- Keeps fingers and dust off the three live motor terminals, 208 V, on top of a compressor capsule that can reach 110 °C.
- Datum, in mm: terminal centre, on top of a silicone pad that the cover stands on; x toward the cable. The pad reaches 25 round the centre and to x = 55.
- Terminal tabs: 7.8 from the centre, 12.5 high, with flag connectors.
- Two steel ears: x ±6.5, outer faces at y ±21, 8.5 high. A spring strap, 8 wide, runs over the cover at x = 0 and hooks into them 4 to 6.5 up.
- Cable: 10 across, leaving along +x at y = 6.5, z = 6. Its steel grip fills x 30 to 40, y -11 to 13, up to z = 12.
- Tubes cross 45 above the pad.
- It must come off without tools and must not feed a fire. 400 a year.

Live tabs beside a hot steel dome call for an insulating hood that keeps its shape at 110 °C and puts itself out. Glass-filled PBT of class V0 does both, and moulding gives the hood and its openings in one shot.

- **Plan:** a round back of 24.5 radius holds the terminals and passes just outside the ears. The sides then close in by 12° each toward the cable, where only the grip needs room. A plain drafted wall would pass the ears' top corners at x = -6.5 with only 0.07 of room, less than moulding and bending can hold, and the cover could jam there. So the wall has a recess inside at each ear, across x ±7, out to y ±21.5 and 9 up from the rim. That gives the ears 0.5 of room and leaves 1.4 of wall.
- **Height:** 26 over the terminals. With a 2 wall, that leaves 11.5 above the tabs for connectors and bent wires. The roof falls to about 16 at the nose.
- **Openings:** the cable's is 11 wide and 11.5 high, 0.5 clear of it at the sides and above. Two windows, 8.6 wide and 8 high, let the strap's hooks in, and the ears stand close behind them. All three run down to the rim, so the mould opens straight, without slides.
- **Draft:** 3°, for release.

CAD program (FreeCAD, mm):

```python
"""Terminal cover."""

import math

import FreeCAD as App
import Part
from FreeCAD import Vector

SIDES = (-1, 1)
HOOD_H = 26
HOOD_R = 24.5
HOOD_T = 2
HOOD_DRAFT = 3
HOOD_SIDE, HOOD_TAPER = 48, 12
HOOK_Z = 6.5
GRIP_AT = Vector(35, -5.5, 0)
GRIP_LOOP = Vector(0, 12, 6)
CLIP_W = 8
MOTOR_CABLE_D = 10
EAR_X, EAR_Y, EAR_H, EAR_PLAY = 6.5, 21, 8.5, 0.5


def block(xs, ys, zs):
    corner = Vector(min(xs), min(ys), min(zs))
    return Part.makeBox(abs(xs[1] - xs[0]), abs(ys[1] - ys[0]), abs(zs[1] - zs[0]), corner)


def hook_window(*zs):
    return block((-CLIP_W / 2 - 0.3, CLIP_W / 2 + 0.3), (-HOOD_R - 1, HOOD_R + 1), zs)


def hood_plan(radius, side, z):
    """A round back, and two sides that close in toward the nose at +x."""
    a = math.radians(HOOD_TAPER)
    back = Part.makeCircle(radius, Vector(0, 0, z), Vector(0, 0, 1), 90 - HOOD_TAPER, 270 + HOOD_TAPER)
    start = Vector(radius * math.sin(a), radius * math.cos(a), z)
    end = Vector(start.x, -start.y, z)
    tip = end + Vector(math.cos(a), math.sin(a), 0) * side
    nose = Part.makePolygon([end, tip, Vector(tip.x, -tip.y, z), start])
    return Part.Wire([back] + nose.Edges)


def hood_form(inset):
    """The terminal cover as a solid, or the room inside it."""
    radius, side, height = HOOD_R - inset, HOOD_SIDE - inset, HOOD_H - inset
    # the draft moves every wall in by the same amount, which also shortens the sides
    draft = height * math.tan(math.radians(HOOD_DRAFT))
    shorter = draft * math.tan(math.radians(45 - HOOD_TAPER / 2))
    form = Part.makeLoft(
        [hood_plan(radius, side, 0), hood_plan(radius - draft, side - shorter, height)], True, True
    )

    outline = [(-30, 0), (54, 0), (54, 15 - inset), (16, HOOD_H + 2 - inset), (-30, HOOD_H + 2), (-30, 0)]
    profile = Part.Face(Part.makePolygon([Vector(x, -HOOD_R - 1, z) for x, z in outline]))
    form = form.common(profile.extrude(Vector(0, 2 * (HOOD_R + 1), 0)))

    # the top's rim and the nose, without the smooth joints between the back and the sides
    edges = [
        e for e in form.Edges
        if e.CenterOfMass.z > 1 and (e.CenterOfMass.x > 16 or e.CenterOfMass.z > height - 1)
    ]
    return form.makeFillet(3.5 - inset, edges)


outside, inside = hood_form(0), hood_form(HOOD_T)
cover = outside.cut(inside)
cover = cover.cut(
    block((47, 54), [(GRIP_AT + GRIP_LOOP).y + s * (MOTOR_CABLE_D + 1) / 2 for s in SIDES], (0, 11.5))
)
cover = cover.cut(hook_window(0, HOOK_Z + 1.5))
# a recess inside at each ear, whose top corners the drafted wall would all but touch
recess_x, recess_y = EAR_X + EAR_PLAY, EAR_Y + EAR_PLAY
cover = cover.cut(block((-recess_x, recess_x), (-recess_y, recess_y), (0, EAR_H + EAR_PLAY)))

result = cover.removeSplitter()
Part.show(result)
```
